- Lies between a hard steel washer and the rough fired end of a porcelain tube, in transformer oil, and centres the live stud that runs through both.
- Porcelain, measured from the stud's axis: a sunk seat 47 mm across and 4.5 mm deep, unground, with a 22 mm bore. Fired sizes scatter by 3%.
- Stud: 19.05 mm. It should stay clear of the bore at nominal sizes.
- Steel washer: 45 mm across, 20.5 bore, 3.04 thick; it shares the seat's depth.
- Steady load 8.5 kN through the washer.
- Oil up to 95 °C, for the life of the transformer.
- 20,000 a year.

Steel on an unground fired face would bear on a few high spots and could crack it. Precompressed transformer board beds into them, and it is at home in hot oil. The load is modest: 8.5 kN over the flat part of the seat is about 7.5 MPa.

It is a plain ring cut on a steel-rule die, 1.5 mm thick. With the washer that makes 4.54 mm, level with the end of the porcelain.

The diameters do the centring. The ring is 45 in a 47 seat and 19.5 on the 19.05 stud, so the stud can shift 1.23 mm sideways. The bore leaves 1.48, so 0.25 mm of clearance remains. The steel washer alone, with its wider hole, would let the stud touch. A porcelain fired 3% large can use up that clearance.

The part in build123d (millimetres):

```python
"""Cushion."""

from build123d import *

CUSHION = 45, 19.5, 1.5  # keeps the steel off the porcelain and the stud off its bore


def flat_ring(outside, bore, thickness):
    with BuildPart() as ring:
        with BuildSketch():
            Circle(outside / 2)
            Circle(bore / 2, mode=Mode.SUBTRACT)
        extrude(amount=thickness)
    return ring.part


result = flat_ring(*CUSHION)
```
